Background: the camera of a toy quadcopter should look like one on a motorised gimbal, though it is tilted by hand. This part is the round "motor" on its side. It does nothing else, but turns with the camera.

Requirements, measured from the housing's flat side:

- Housing: 34.4 mm square, in a front half 11.5 mm deep and a back half 12 mm deep. Its rear edges are rounded to 4 mm, so the flat side ends 8 mm behind their joint. The part sits at the middle of the side and spans their joint.
- It may be fixed to the front half only, as the back must come off for service.
- The front half offers a half-round spigot, 8 mm in diameter and 4 mm long, with its flat on the joint.
- It must not turn on the spigot.
- At most 24 mm across, to clear the heads of the soft mounts above it when the camera is tilted 45° down, and 15 mm long, to clear the landing gear.
- Under 2 g, as it hangs on soft mounts.
- It should look like turned metal, with no visible fixing.
- 100,000 a year.

Since it is only there for its looks, the drum is a hollow ABS cup with its open side against the camera. Solid, it would weigh about 2.6 g; with walls of 1.5 to 1.9 mm it weighs about 1.4 g.

It is 18 mm across and 10.4 mm long. A step to 17 mm half-way along and a rounded outer edge suggest a motor's can and cap, and silver paint gives the metal look. A drum near the 24 mm allowed would be too wide for the housing's side: at 23.6 mm across, with 1 mm walls, the hollow would reach 10.7 mm behind the joint, where the flat ends at 8 mm, and show from behind through a gap of up to 3 mm at the rounded edge. At 18 mm across it reaches 7.1 mm, and lies wholly on the flat.

Inside, a tube with an 8 mm bore runs from the end wall to the rim and is glued on the spigot, so no screw shows outside. The spigot fills only half the bore. A web across the other half lies along the spigot's flat and keeps the drum from turning, even before the glue sets. The back half of the housing isn't glued, and comes off past the drum.

The tube and the web are 0.9 mm thick where they meet the end wall, and the end wall is 1.5 mm, which keeps them to the usual 60%. At 1.3 mm on a 1 mm wall, they would leave a sunken ring and bar in its painted face. The side wall is 1.5 mm thick at the end wall and grows to 1.9 mm at the rim: the end wall fills through it from there, and would sink if a thinner side set first.

Everything inside draws toward the open rim with some draft, so a simple two-part mould is enough, with its gate at the rim.

The model, in CadQuery:

```python
"""Side drum."""

import math
import cadquery as cq

SIDE_DRUM_WALL, SIDE_DRUM_RIB = 1.5, 0.9  # tube and web are 60% of the end wall at their roots, so that its face doesn't sink
DRAFT, FINE_DRAFT = 1, 0.7  # degrees, on walls, pockets and bosses, and on ribs and seats
PLAY = 0.1  # a side, between pieces that locate each other
SIDE_DRUM_D, SIDE_DRUM_L, SIDE_DRUM_STEP = (18, 17), 10.4, 5.7  # the hollow lies on the flat of the housing's side
SPIGOT_D = 8


def slope(degrees):
    return math.tan(math.radians(degrees))


def post(d, z0, z1, draft=DRAFT):
    """A round post that is d across at z1 and widens by the draft toward its foot at z0."""
    return turned([(0, z0), (d / 2 + abs(z1 - z0) * slope(draft), z0), (d / 2, z1), (0, z1)])


def bore(d, z0, z1, draft, lead):
    """The room of a hole with its chamfered mouth at z0 and its end, d across, at z1."""
    way, mouth = math.copysign(1, z1 - z0), d / 2 + abs(z1 - z0) * slope(draft)
    return turned([(0, z0), (mouth + lead, z0), (mouth, z0 + way * lead), (d / 2, z1), (0, z1)])


def turned(profile):
    """The outline (radius, z) revolved about Z."""
    return cq.Workplane("XZ").polyline(profile).close().revolve(360, (0, 0), (0, 1))


wide, narrow = (d / 2 for d in SIDE_DRUM_D)
inner_l = SIDE_DRUM_L - SIDE_DRUM_WALL

# web that clocks it on the spigot's flat
web = (
    cq.Workplane("YX", origin=(0, (SIDE_DRUM_RIB - PLAY) / 2, inner_l))
    .rect(SIDE_DRUM_RIB, SPIGOT_D + SIDE_DRUM_RIB)
    .extrude(inner_l, taper=FINE_DRAFT)
)

result = (
    turned([(0, 0), (wide, 0), (wide - 0.1, SIDE_DRUM_STEP - 0.3), (narrow, SIDE_DRUM_STEP), (narrow - 0.1, SIDE_DRUM_L),
        (0, SIDE_DRUM_L)])
    .faces(">Z").edges().fillet(0.9)
    .cut(post(2 * (narrow - SIDE_DRUM_WALL) - 0.2, 0, inner_l))
    .union(post(SPIGOT_D + 2 * SIDE_DRUM_RIB, 0, inner_l, -FINE_DRAFT))  # tube, thickest at the end wall
    .cut(bore(SPIGOT_D, 0, inner_l, FINE_DRAFT, 0.2))
    .union(web)
)
```
